- Bring cooling water into the top of a copper electrode holder and take it out again, without wetting the aluminium arm round it.
- Datum: the holder's end face. A 24 mm spigot stands 3 mm above it, round a 14 mm bore.
- Water goes down a 7.94 mm copper tube in the middle of that bore, and returns outside the tube. The tube ends 22 mm above the datum.
- Two M10 × 1 elbows come through opposite sides of the arm, 28 mm up. Each has a 16 mm neck that ends 16 mm from the axis, with a face O-ring and 6 mm of thread beyond.
- The arm's pocket is 36.5 mm in diameter and 38 mm deep. The part gets there through a 38 mm bore, already joined to the holder.
- Water pressure is 3 bar.
- 1,000 a year.

A 36 mm round body, 37 mm high, passes the 38 mm bore and fits the pocket. Two flats 32 mm apart meet the elbows' necks. At that depth each flat is 2 × √(18² − 16²) = 16.5 mm wide, just enough for a 16 mm neck and its O-ring.

A 24 mm recess, 8 mm deep, fits over the holder's spigot. The 5 mm left above the spigot forms a ring-shaped chamber that collects the returning water. The supply tube is soldered into an 8 mm bore in the middle, and the inlet port is drilled in to the axis above it.

A 6 mm hole, 8.5 mm off the axis, leads from the chamber up to the outlet port. That port is drilled only 9 mm deep, so it meets the return hole and stops short of the supply. The thinnest wall between the two, 1.3 mm, is at the tip of that port's drilling. Brass turns and drills freely, solders well and withstands water.

The model, in build123d:

```python
"""Water head. The holder's end face, the brief's datum, is at z = 80, and the water elbows are above it."""

import math
from dataclasses import dataclass
from build123d import *

CUT = Mode.SUBTRACT
STOCK = 3
LEAD = 0.6
PITCH = {3: 0.5, 5: 0.8, 6: 1, 8: 1.25, 10: 1.5, 12: 1.75, 16: 2, 20: 2.5, 24: 3}
TAP_DRILL = {3: 2.5, 5: 4.2, 6: 5, 8: 6.8, 10: 8.5, 12: 10.2, 16: 14, 24: 21}
WAYS = {"+X": (1, 0, 0), "-X": (-1, 0, 0), "+Y": (0, 1, 0), "-Y": (0, -1, 0), "+Z": (0, 0, 1), "-Z": (0, 0, -1)}
FIRST_AXIS = {"+Z": "+X", "-Z": "+Y", "+X": "+Y", "-X": "+Z", "-Y": "+X", "+Y": "+Z"}


def facing(way, x=0, y=0, z=0):
    """A work plane. Its sketches are in (x, y) facing +Z, (y, z) facing +X and (x, z) facing -Y, and swapped facing the other way."""
    return Location(Plane((x, y, z), WAYS[FIRST_AXIS[way]], WAYS[way]))


def up(z):
    return Pos(0, 0, z)


HERE = Location()
FLIP = Rot(180, 0, 0)


@dataclass
class Holes:
    """Like holes, drilled from the plane `at` to `depth` at full diameter."""
    at: Location
    points: list
    d: float
    depth: float
    tap: int = 0
    tap_depth: float = 0
    pitch: float = 0
    flat: bool = False
    ream: bool = False


def tapped(at, points, size, depth, pitch=0, drilled=0):
    return Holes(at, points, size - pitch if pitch else TAP_DRILL[size], drilled or depth + 2 * (pitch or PITCH[size]), size, depth, pitch)


@dataclass
class Seat:
    """A milled bore or face. Its floor is the plane `at`; `size` is a diameter or (length, width); a pilot has a lead-in."""
    at: Location
    size: object
    high: float = STOCK + 1
    pilot: bool = False
    through: bool = False


CENTRE = [(0, 0)]
GUN_ARM_THICK = 63.5
TIP_DROP = 177
HOLDER_DEEP = 80
WATER_HIGH = 108
HOLDER_SPIGOT = (24, 3)
WATER_HEAD_D, WATER_HEAD_FLATS, WATER_HEAD_TOP, RETURN_OUT = 36, 32, WATER_HIGH + 9, 8.5
WATER_HEAD = [(0, HOLDER_DEEP), (WATER_HEAD_D, HOLDER_DEEP, -0.3), (WATER_HEAD_D, WATER_HEAD_TOP, -1), (0, WATER_HEAD_TOP)]
WATER_TUBE = (6.34, 7.94, 7 - TIP_DROP, WATER_HIGH - 6)
FITTINGS_AT = [facing(way, z=WATER_HIGH) * up(GUN_ARM_THICK / 2) for way in ("-Y", "+Y")]  # water in, water out
ELBOW_NECK = (GUN_ARM_THICK - WATER_HEAD_FLATS) / 2
WATER_HEAD_SEATS = [Seat(up(10) * at * up(-ELBOW_NECK), (40, 40), 3) for at in FITTINGS_AT]
WATER_HEAD_HOLES = [Holes(up(HOLDER_DEEP) * FLIP, CENTRE, HOLDER_SPIGOT[0], 8, flat=True), Holes(up(HOLDER_DEEP + 8) * FLIP, CENTRE, 8, WATER_TUBE[3] - HOLDER_DEEP - 8),
                    Holes(up(HOLDER_DEEP + 8) * FLIP, [(0, 0), (0, -RETURN_OUT)], 6, WATER_HIGH - HOLDER_DEEP - 7),
                    *(tapped(at * up(-ELBOW_NECK), CENTRE, 10, 7.5, 1, deep) for at, deep in zip(FITTINGS_AT, (WATER_HEAD_FLATS / 2, 9)))]


def corners(points):
    """Each corner of an outline as (start, middle, end). A third number rounds it, or chamfers it if negative."""
    out = []
    for before, here, after in zip([points[-1], *points], points, [*points[1:], points[0]]):
        p, size = Vector(*here[:2]), here[2] if len(here) > 2 else 0
        a, b = (Vector(*before[:2]) - p).normalized(), (Vector(*after[:2]) - p).normalized()
        half = math.radians(a.get_angle(b)) / 2
        back = size / math.tan(half) if size > 0 else -size
        out.append((p + a * back, p + (a + b).normalized() * (size / math.sin(half) - size) if size > 0 else None, p + b * back))
    return out


def outline(points):
    if sum(p[0] * q[1] - p[1] * q[0] for p, q in zip(points, [*points[1:], points[0]])) < 0:
        points = points[::-1]
    turns, edges = corners(points), []
    for (start, middle, end), (following, _, _) in zip(turns, [*turns[1:], turns[0]]):
        if middle is not None:
            edges.append(Edge.make_three_point_arc(start, middle, end))
        elif (end - start).length > 1e-6:
            edges.append(Edge.make_line(start, end))
        if (following - end).length > 1e-6:
            edges.append(Edge.make_line(end, following))
    return Face(Wire(edges))


def oblong(u0, u1, v0, v1, corner=0, less=0):
    return outline([(u, v, max(corner - less, 0)) for u, v in ((u0 + less, v0 + less), (u1 - less, v0 + less), (u1 - less, v1 - less), (u0 + less, v1 - less))])


def slab(sketch, low, high, at=HERE, mode=Mode.ADD, draft=0, edge=0):
    """Extrudes sketches between two heights over a work plane; `edge` rounds the far end."""
    solids = []
    for face in sketch if isinstance(sketch, list) else [sketch]:
        solid = extrude(face, high - low, dir=(0, 0, 1), taper=draft, mode=Mode.PRIVATE).solid()
        solids.append(at * up(low) * (solid.fillet(edge, solid.edges().group_by(Axis.Z)[-1]) if edge else solid))
    add(solids, mode=mode, clean=mode == Mode.ADD)


def revolved(profile):
    return revolve(Plane.XZ * outline([(p[0] / 2, *p[1:]) for p in profile]), Axis.Z, mode=Mode.PRIVATE).solid()


def turned(profile, at=HERE, mode=Mode.ADD):
    add(at * revolved(profile), mode=mode, clean=mode == Mode.ADD)


def drill(holes):
    tools = []
    for h in holes:
        mouth = [(h.tap, 0), (h.tap, -h.tap_depth), (h.d, -h.tap_depth)] if h.tap else [(h.d, 0)]
        tool = revolved([(0, 0), *mouth, (h.d, -h.depth), (0, -h.depth - (0 if h.flat else 0.3 * h.d))])
        tools += [h.at * Pos(*p) * tool for p in h.points]
    if tools:
        add(tools, mode=CUT, clean=False)


def mill(seats):
    for s in seats:
        if isinstance(s.size, tuple):
            slab(oblong(-s.size[0] / 2, s.size[0] / 2, -s.size[1] / 2, s.size[1] / 2, 10), 0, s.high, s.at, CUT)
        else:
            mouth = [(s.size, s.high - LEAD), (s.size + 2 * LEAD, s.high)] if s.pilot else [(s.size, s.high)]
            turned([(0, 0), (s.size, 0), *mouth, (0, s.high)], s.at, CUT)


def round_piece(profile, holes=(), groove=None):
    with BuildPart() as part:
        turned(profile)
        if groove:
            turned(groove, mode=CUT)
        drill(holes)
    return part.part


casting = round_piece(WATER_HEAD)
seats = WATER_HEAD_SEATS
holes = WATER_HEAD_HOLES

with BuildPart() as part:
    add(casting, clean=False)
    mill(seats)
    drill(holes)

result = part.part
```
